Between the rotating and the fixed tooth ring of a lathe turret lies a part that sets their axial position. It surrounds a 110 mm steel journal inside a 144 mm bore. On one side it meets a rotating steel face, flat out to 133 mm diameter; on the other a fixed steel shoulder, flat from 116 mm outward. The gap is nominally 2.5 mm, but varies from turret to turret, and must be set so that the teeth of both rings lie in one plane. When the turret is locked and still, up to 23.5 kN presses on it; when it turns, the load is small. It runs in gear oil, and 500 are wanted a year.

Since each turret needs its own thickness, the simplest part is a flat ring with nothing on it that grinding could spoil. I laser cut it from 3 mm sheet and grind it at assembly until the two sets of teeth are level. The model shows it as fitted in the nominal gap, 2.5 mm thick, and its comment names the sheet, which leaves 0.5 mm to grind off there. A blank cut at 2.5 mm would have nothing to grind off, and would be too thin wherever the gap is wider.

Phosphor bronze runs on both steel faces in oil without seizing. The bore is 111 mm, half a millimetre clear of the journal all round. The outside is 132 mm, just inside the 133 mm limit of the rotating face, so the outer edge does not hang over and wear a step. Inside, the shim reaches 2.5 mm past the edge of the fixed shoulder and can wear a step there, but it slides only under the small load of turning.

The face that really carries load runs from 116 to 132 mm, which is 3,100 mm². Under 23.5 kN that gives 7.5 MPa, a low pressure for bronze, and it acts while nothing slides.

The model, in FreeCAD:

```python
"""Thrust shim."""

import FreeCAD as App
import Part
from FreeCAD import Vector

DISC_T = 60
FIXED_AT = DISC_T + 1
ROTOR_FLANGE = 22
SHIM_FLOOR = 23.5
SHIM = 111, 132, FIXED_AT + SHIM_FLOOR - DISC_T - ROTOR_FLANGE  # as fitted: cut from 3 mm sheet, then ground until the teeth of both rings lie in one plane


def tube(bore, d, length, z=0):
    base = Vector(0, 0, z)
    return Part.makeCylinder(d / 2, length, base).cut(Part.makeCylinder(bore / 2, length, base))


result = tube(*SHIM)
Part.show(result)
```
